Needed: 9,000 planet gears a year for the fast stage of a robot joint. Each stands 12 mm off the axis, between a sun of 15 teeth, module 0.4, 20°, with a profile shift of +0.3, and a fixed ring of 105 teeth cut to suit the same centres. A sintered bush, 8 mm outside and 4 mm long, is pressed into it and runs on a pin at up to 610 rpm. There are 4.1 mm between the pin's head and a thrust washer. Each mesh carries 75 N at peak. Tooth play may turn the carrier by 18 arcmin at most, and low weight helps the joint to start and stop quickly.

The centres give 2 × 12 / 0.4 - 15 = 45 teeth. The gear takes a shift of -0.3 to balance the sun's, so the centre distance stays at 12 mm and the outside becomes 18.56 mm. It is 4 mm wide, as long as its bush.

I hob it from 16MnCr5. After shift and thinning a tooth is only about 0.49 mm thick at the pitch circle, so the case is kept to 0.1 mm a side and leaves 0.29 mm of tough core. A deeper case would harden the tooth through.

The 0.05 mm of thinning lets the carrier turn by 0.05 / 12 rad, or 14 arcmin. Six 2.5 mm holes take out about 0.9 g. They leave 0.85 mm of wall to the bush and 1 mm to the tooth roots.

CAD program (build123d, mm):

```python
"""Input planet."""

import math
from build123d import *

EDGE = 0.2
LEAD = 0.3
PRESSURE_ANGLE = 20
IN_MODULE = 0.4
IN_PLANET = 45
IN_SHIFT = 0.3
IN_FACE = 4
IN_BACKLASH = 0.05
IN_BUSH = (4, 8, 4)
IN_PLANET_HOLE, IN_PLANET_HOLE_PCD = 2.5, 12.2
IN_PLANET_D = IN_MODULE * (IN_PLANET + 2 - 2 * IN_SHIFT)
INPUT_PLANET = ([(IN_PLANET_D, 0, EDGE), (IN_PLANET_D, IN_FACE, EDGE)], [(IN_BUSH[1], 0, LEAD), (IN_BUSH[1], IN_FACE, LEAD)])


def polar(radius, angle):
    return radius * math.cos(math.radians(angle)), radius * math.sin(math.radians(angle))


def contours(outside, inside):
    """The outside and the inside of a turned shape as (radius, height), with the chamfers drawn out."""
    corners = [*outside, *inside[::-1]]
    points = [Vector(c[0] / 2, c[1]) for c in corners]
    drawn = []
    for k, (corner, p) in enumerate(zip(corners, points)):
        beside = (points[k - 1], points[(k + 1) % len(points)])
        drawn.append([p + (q - p).normalized() * corner[2] for q in beside] if len(corner) > 2 else [p])
    outer, inner = ([(p.X, p.Y) for some in part for p in some] for part in (drawn[:len(outside)], drawn[len(outside):]))
    return outer, inner[::-1]


def section(outside, inside):
    outer, inner = contours(outside, inside)
    with BuildSketch(Plane.XZ) as half:
        Polygon(*outer, *inner[::-1], align=None)
    return half.sketch


def flank(module, teeth, shift, backlash, root, tip, steps=4):
    """One flank of the tooth that stands on +x, from root to tip, as (radius, degrees)."""
    alpha = math.radians(PRESSURE_ANGLE)
    base = module * teeth / 2 * math.cos(alpha)
    half = (math.pi / 2 + 2 * shift * math.tan(alpha) - backlash / module) / teeth + math.tan(alpha) - alpha
    first, last = (math.sqrt(max((r / base) ** 2 - 1, 0)) for r in (root, tip))
    rolls = [first + (last - first) * k / steps for k in range(steps + 1)]
    return [(base * math.hypot(1, t), math.degrees(half - t + math.atan(t))) for t in rolls]


def toothed(module, teeth, shift=0, backlash=0, dedendum=1.25, addendum=1.1):
    """The outline of a spur gear; the turned blank trims its tips."""
    root, tip = module * (teeth / 2 + shift - dedendum), module * (teeth / 2 + shift + addendum)
    side = flank(module, teeth, shift, backlash, root, tip)
    (foot, wide), (_, narrow), step = side[0], side[-1], 360 / teeth
    edges = []
    for at in (k * step for k in range(teeth)):
        for way in (-1, 1):
            edges.append(Edge.make_spline([polar(r, at + way * a) for r, a in side]))
            if foot > root + 0.001:
                edges.append(Edge.make_line(polar(root, at + way * wide), polar(foot, at + way * wide)))
        edges.append(Edge.make_line(polar(tip, at - narrow), polar(tip, at + narrow)))
        edges.append(Edge.make_line(polar(root, at + wide), polar(root, at + step - wide)))
    return Face(Wire(edges))


with BuildPart() as planet:
    revolve(section(*INPUT_PLANET), Axis.Z)
    extrude(toothed(IN_MODULE, IN_PLANET, -IN_SHIFT, IN_BACKLASH), IN_FACE, dir=(0, 0, 1), mode=Mode.INTERSECT)
    with PolarLocations(IN_PLANET_HOLE_PCD / 2, 6):
        Hole(IN_PLANET_HOLE / 2)

result = planet.part
```
